In a ball nut, this part lifts 2.4 mm balls out of the screw's groove and turns them into a return bore. Datum: the screw's axis, the radial line through the exit point, and the exit's height.

- Screw: right-hand, 12 mm outside, groove root at 4.9 mm radius, turning at 3,000 rpm; nut bore 12.8 mm
- Balls: centres at 6.2 mm radius, leaving along the tangent with a climb of 14.4 degrees, at about 1 m/s
- Return bore: 2.7 mm, parallel to the axis, 8.5 mm along the tangent from the exit
- Pocket: a round-ended slot 3.8 mm wide, centre line 5.7 mm from the axis, from 1.9 mm before the radial line to 11.5 mm past it; floor 3 mm below the exit, mouth 8.5 mm above it
- A flat cap closes the mouth
- Greased; 3,000 a year

Balls strike this piece all day at about 1 m/s, so I want a slippery, tough plastic. Acetal suits, and 3,000 a year pays for a mould.

The channel is 2.7 mm wide, follows the tangent at 14.4 degrees, then bends on a 3 mm radius into the return bore. It is left open toward the pocket's outer wall. The steel closes it, and the mould can form it with a straight pull.

A tongue 1.2 mm wide reaches to 5.5 mm radius, 0.5 mm inside the screw's outside diameter. It gets under the balls, and stays about 0.6 mm off the groove's root.

The body is 3.65 mm wide, which gives 0.15 mm of play in the pocket, and fills its depth, so the cap holds it down. A cored recess evens the thick end, with 1 degree of draft. A flat on that end keeps the gate's scar off the pocket wall.

The model, in FreeCAD:

```python
"""Deflector. Lifts the balls out of the groove along its tangent, at z = 0, and turns them into the return bore"""

import FreeCAD as App
import Part
from FreeCAD import Vector
from math import acos, atan, cos, degrees, pi, radians, sin, sqrt, tan

DRAFT = 1
LEAD = 10
PITCH_R = 6.2
NUT_BORE = 12.8
LEAD_ANGLE = atan(LEAD / (2 * pi * PITCH_R))
NUT_RETURN_R, NUT_RETURN_D, NUT_TURN_R = 10.5, 2.7, 3
NUT_EXIT_RUN = sqrt(NUT_RETURN_R ** 2 - PITCH_R ** 2)  # along the tangent, from the groove to the return bore
NUT_EXIT_ANGLE = 270 - degrees(acos(PITCH_R / NUT_RETURN_R))
NUT_EXIT_Z = LEAD * (2 + (NUT_EXIT_ANGLE - 270) / 360)  # from the nut's middle: 1.85 loaded turns to this exit, and as many to the one at the other end
POCKET_X, POCKET_W, POCKET_RUN, POCKET_UNDER = 5.7, 3.8, 9.6, 3
DEFLECTOR_END = POCKET_RUN + POCKET_W / 2 - 0.4
TONGUE_R, TONGUE_FROM, TONGUE_W, TONGUE_LIFT = 5.5, 2.8, 1.2, 0.2
MOULDED_PLAY = 0.15
BLOCK_L = 54
DEFLECTOR_CORING = (7, 5.5, 4.8, 3.2)  # y, z, length, height


def slot(first, last, radius):
    """A horizontal slot's face, from the centre of one end to that of the other."""
    along = (last - first).normalize() * radius
    across = Vector(-along.y, along.x, 0)
    return Part.Face(Part.Wire([
        Part.Arc(first + across, first - along, first - across).toShape(),
        Part.LineSegment(first - across, last - across).toShape(),
        Part.Arc(last - across, last + along, last + across).toShape(),
        Part.LineSegment(last + across, first + across).toShape(),
    ]))


def deflector_path():
    """The balls' way from the nut's groove into the return bore: (along the tangent, along the axis) of the turn's start, centre and end."""
    run = NUT_EXIT_RUN - NUT_TURN_R * (1 + sin(LEAD_ANGLE))
    start = (run, run * tan(LEAD_ANGLE))
    centre = (NUT_EXIT_RUN - NUT_TURN_R, start[1] - NUT_TURN_R * cos(LEAD_ANGLE))
    return start, centre, (NUT_EXIT_RUN, centre[1])


def pocket_outline(play=0):
    """The deflector's pocket, with X through the point where the balls leave the groove."""
    return slot(Vector(POCKET_X, 0, 0), Vector(POCKET_X, POCKET_RUN, 0), (POCKET_W - play) / 2)


POCKET_DEPTH = BLOCK_L / 2 - NUT_EXIT_Z + POCKET_UNDER


def deflector_channel():
    """The balls' way through a deflector: a U that is open toward the pocket's outer wall."""
    start, centre, end = deflector_path()
    first = (-POCKET_W, -POCKET_W * tan(LEAD_ANGLE))
    profile = slot(Vector(PITCH_R, *end), Vector(PITCH_R + POCKET_W, *end), NUT_RETURN_D / 2)
    axis, angle = (Vector(PITCH_R, *centre), Vector(1, 0, 0)), 90 + degrees(LEAD_ANGLE)
    down = profile.extrude(Vector(0, 0, -POCKET_UNDER - 1 - end[1]))
    turn = profile.revolve(*axis, angle)
    ramp = profile.rotated(*axis, angle).extrude(Vector(0, first[0] - start[0], first[1] - start[1]))
    return turn.multiFuse([down, ramp])


def coring_outline(x, grow=0):
    """The coring's rounded rectangle at x, grown by its draft."""
    y, z, length, height = DEFLECTOR_CORING
    radius = 0.8 + grow
    dy, dz = length / 2 - 0.8, height / 2 - 0.8
    corners = []
    for turn, (cy, cz) in enumerate(((y + dy, z + dz), (y - dy, z + dz), (y - dy, z - dz), (y + dy, z - dz))):
        angles = [radians(90 * turn + a) for a in (0, 45, 90)]
        corners.append([Vector(x, cy + radius * cos(a), cz + radius * sin(a)) for a in angles])
    edges = []
    for corner, following in zip(corners, corners[1:] + corners[:1]):
        edges.append(Part.Arc(*corner).toShape())
        edges.append(Part.LineSegment(corner[2], following[0]).toShape())
    return Part.Wire(edges)


def bore(radius):
    """A cylinder on the nut's axis, right through the deflector."""
    return Part.makeCylinder(radius, POCKET_DEPTH + 2, Vector(0, 0, -POCKET_UNDER - 1))


back, rise = POCKET_X - (POCKET_W - MOULDED_PLAY) / 2, tan(LEAD_ANGLE)
deflector = pocket_outline(MOULDED_PLAY).translated(Vector(0, 0, -POCKET_UNDER)).extrude(Vector(0, 0, POCKET_DEPTH))
deflector = deflector.cut(bore(NUT_BORE / 2))

# A flat on the far end leaves room for the gate's scar
deflector = deflector.cut(Part.makeBox(20, 10, POCKET_DEPTH + 2, Vector(0, DEFLECTOR_END, -POCKET_UNDER - 1)))

# The tongue reaches under the balls in the screw's groove
points = [Vector(back, y, y * rise + TONGUE_LIFT + way * TONGUE_W / 2)
          for y, way in ((TONGUE_FROM, -1), (NUT_BORE / 2, -1), (NUT_BORE / 2, 1), (TONGUE_FROM, 1))]
tongue = Part.Face(Part.makePolygon(points + points[:1])).extrude(Vector(POCKET_W / 2, 0, 0))
deflector = deflector.fuse(tongue).removeSplitter()
deflector = deflector.cut(bore(TONGUE_R))
deflector = deflector.cut(deflector_channel())

coring = Part.makeLoft([
    coring_outline(POCKET_X),
    coring_outline(POCKET_X + POCKET_W, POCKET_W * tan(radians(DRAFT))),
], True, True)
deflector = deflector.cut(coring).removeSplitter()

result = deflector
Part.show(result)
```
